This gear sits in one side of a robot's wrist and turns a small mitre gear, which in turn spins the tool flange. Positions are along its own axis, from the point where it crosses the flange's axis.

- Mitre gear: 14.5 to 27 mm, with a socket 12 mm square whose corners are rounded to 15 mm. It must be clamped axially, with a 1 mm shim behind it.
- Two taper roller bearings, 15 mm bore: between 28 and 53.5 mm.
- Idler: 27 teeth, module 1.5, 65.25 mm away, teeth from 54 to 64 mm.
- Cover: 65 mm.

The bearings sit in a trunnion held by eight M4 cap screws on a 49 mm circle, directly behind your gear. They are tightened after the gear is in.

Peak torque is 27 N·m, in oil. We make 1,500 robots a year with one each.

The idler's distance gives 60 teeth, 10 mm wide. I make gear and shaft in one piece: between the teeth and the first bearing there is only half a millimetre, no room for a joint.

The shaft is ground to 15 mm for both bearings, with a 21 mm shoulder under the teeth. Its inner end carries four flats 12 mm apart for the mitre gear. At 27 N·m the square sees roughly 80 N/mm² in torsion. It ends 0.5 mm short of the mitre gear's front, so a washer under an M6 end screw clamps the gear and not the shaft.

Eight 10 mm holes through the disc line up with the trunnion's screws. An M4 head of 7 mm passes through with its key, so the trunnion goes in as a finished unit.

The part is turned from 16MnCr5, hobbed, case-hardened and ground. The tooth load is only 600 N, but the teeth must keep their shape for accuracy.

CAD program (CadQuery, mm):

```python
"""Spin gear."""

import math
import cadquery as cq

EDGE = 0.5
TIGHT = 0.02
PITCH = {3: 0.5, 4: 0.7, 5: 0.8, 6: 1, 8: 1.25, 10: 1.5, 12: 1.75, 16: 2}
PRESSURE_ANGLE = 20
FINE_BACKLASH = 0.01
MODULE, COUNT, SHIFT, TEETH_LOW, TEETH_HIGH = 1.5, 60, 0, 54, 64
MITRE_BORE, MITRE_BACK = 15, 27


def polar(r, angle):
    return r * math.cos(math.radians(angle)), r * math.sin(math.radians(angle))


def bolt_circle(d, count, start=0):
    return [polar(d / 2, start + 360 * k / count) for k in range(count)]


SPIN_BEARING_BORE, SPIN_BEARING_CONE = 15, 11  # ISO 355
SPIN_SHIM_WIDTH = 3.5
FLANGE_MITRE_SHIM_WIDTH = 1


def journal(bore):
    """The shaft in an inner ring or a hub."""
    return bore + TIGHT * 0.5


TRUNNION_SCREWS = bolt_circle(49, 8, 22.5)
SPINDLE_END = 15
CONE_Z = MITRE_BACK + FLANGE_MITRE_SHIM_WIDTH
SPIN_END = CONE_Z + 2 * SPIN_BEARING_CONE + SPIN_SHIM_WIDTH
SQUARE_D, SQUARE_ACROSS = journal(MITRE_BORE), 12  # driving flats on a shaft; a bevel gear sits on them
SQUARE_HIGH = MITRE_BACK + EDGE
TIP = MODULE * (COUNT + 2 + 2 * SHIFT)
ROOT = TIP - 4.5 * MODULE


def tooth_angle(r):
    """Half the angle that an involute tooth spans at radius r, in degrees."""
    alpha = math.radians(PRESSURE_ANGLE)
    there = math.acos(min(1, MODULE * COUNT / 2 * math.cos(alpha) / r))
    return math.degrees((math.pi / 2 + 2 * SHIFT * math.tan(alpha) - FINE_BACKLASH) / COUNT + math.tan(alpha) - alpha - math.tan(there) + there)


def toothed_disc():
    """A spur gear's disc with involute teeth; a tooth stands on +x."""
    outer, inner = TIP / 2, ROOT / 2
    flank = [(r, tooth_angle(r)) for r in (inner, 0.58 * inner + 0.42 * outer, outer)]
    step = 360 / COUNT
    outline = cq.Workplane("XY", origin=(0, 0, TEETH_LOW)).moveTo(*polar(inner, flank[0][1] - step))
    for k in range(COUNT):
        up_foot, up_middle, up_tip = (polar(r, k * step - a) for r, a in flank)
        down_foot, down_middle, down_tip = (polar(r, k * step + a) for r, a in flank)
        outline = (
            outline.lineTo(*up_foot)
            .threePointArc(up_middle, up_tip)
            .lineTo(*down_tip)
            .threePointArc(down_middle, down_foot)
        )
    return outline.close().extrude(TEETH_HIGH - TEETH_LOW)


shaft_r = journal(SPIN_BEARING_BORE) / 2

# Shaft, with a lead-in chamfer and the bearing's shoulder
shaft = (
    cq.Workplane("XZ")
    .polyline([
        (0, SPINDLE_END),
        (shaft_r - EDGE, SPINDLE_END),
        (shaft_r, SPINDLE_END + EDGE),
        (shaft_r, SPIN_END),
        (21 / 2, SPIN_END),
        (21 / 2, TEETH_LOW),
        (0, TEETH_LOW),
    ])
    .close()
    .revolve(360, (0, 0), (0, 1))
)

# Driving flats
beside = (
    cq.Workplane("XY", origin=(0, 0, SPINDLE_END))
    .rect(3 * SQUARE_D, 3 * SQUARE_D)
    .rect(SQUARE_ACROSS, SQUARE_ACROSS)
    .extrude(SQUARE_HIGH - SPINDLE_END)
)

# the trunnion's screws go in through these
screw_holes = (
    cq.Workplane("XY", origin=(0, 0, TEETH_LOW - 1))
    .pushPoints(TRUNNION_SCREWS)
    .circle(10 / 2)
    .extrude(TEETH_HIGH - TEETH_LOW + 2)
)

# Tapped hole in the spindle's end. The tap follows a drill that goes deeper.
tap_d, tap_floor = 6, SPINDLE_END + 15
pilot_r = round(tap_d - PITCH[tap_d] + 0.01, 1) / 2
pilot_floor = tap_floor + 2 * PITCH[tap_d]
end_hole = (
    cq.Workplane("XZ")
    .polyline([
        (0, SPINDLE_END - 1),
        (tap_d / 2, SPINDLE_END - 1),
        (tap_d / 2, tap_floor),
        (pilot_r, tap_floor),
        (pilot_r, pilot_floor),
        (0, pilot_floor + 0.6 * pilot_r),
    ])
    .close()
    .revolve(360, (0, 0), (0, 1))
)

result = shaft.cut(beside).union(toothed_disc()).cut(screw_holes).cut(end_hole)
```
